- Carries a marker roller ahead of a floor saw, 575 mm from the arm's pivot to the roller's axle.
- Pivot: a 13.92 mm sleeve across the saw. Between the washers on it there is 12 mm for the arm, and a disc spring presses them together with about 700 N.
- The deck is 36 mm below the pivot.
- At the front a U-shaped fork, 25 mm high, is welded on. Its web is 49 mm behind the roller's axle.
- The arm swings from 34.5° below the deck's line to 103° above it, where it leans on a stop.
- Load: 50 N sideways at the roller.
- 800 a year, outdoors and wet.

A sideways knock is the worst case: 50 N x 575 mm = 28.8 Nm at the pivot. A rectangular mild-steel tube, 25 x 12 x 1.5 mm, takes it with little weight on the roller. The plain section, with its rounded corners, sees 80 MPa. Across the pivot hole, which cuts away more than half of each broad wall, it is 173 MPa, still under the 235 MPa yield.

The tube's 12 mm width fills the space between the washers. Its flat sides give the spring something to press on, which keeps the arm square. The 25 mm height matches the fork.

It is sawn to 541 mm, from 15 mm behind the pivot to the fork's web. The short tail sweeps a radius of under 20 mm, so it clears the deck at any angle. The hole is reamed to 14 mm in one pass through both walls, which leaves 0.08 mm on the sleeve. It is then welded and powder coated, with the hole plugged: a coat of 0.06 mm or more on its wall would take at least 0.12 mm off the bore, and the sleeve would no longer go in.

The model, in FreeCAD:

```python
"""Pointer arm."""

import FreeCAD as App
import Part
from FreeCAD import Vector

ARM_H = 25
ARM_W = 12
ARM_WALL = 1.5
ARM_TAIL = 15
POINTER_L = 575
FORK_L = 49
PIVOT_D = 14

arm_l = ARM_TAIL + POINTER_L - FORK_L


def rounded_bar(width, height, radius):
    bar = Part.makeBox(arm_l, width, height, Vector(-ARM_TAIL, -width / 2, -height / 2))
    long_edges = [e for e in bar.Edges if abs(e.tangentAt(e.FirstParameter).x) > 0.99]
    return bar.makeFillet(radius, long_edges)


bore = rounded_bar(ARM_W - 2 * ARM_WALL, ARM_H - 2 * ARM_WALL, 2 - ARM_WALL)

pivot = Part.makeCylinder(PIVOT_D / 2, 2 * ARM_W, Vector(0, -ARM_W, 0), Vector(0, 1, 0))

result = rounded_bar(ARM_W, ARM_H, 2).cut(bore).cut(pivot)
Part.show(result)
```
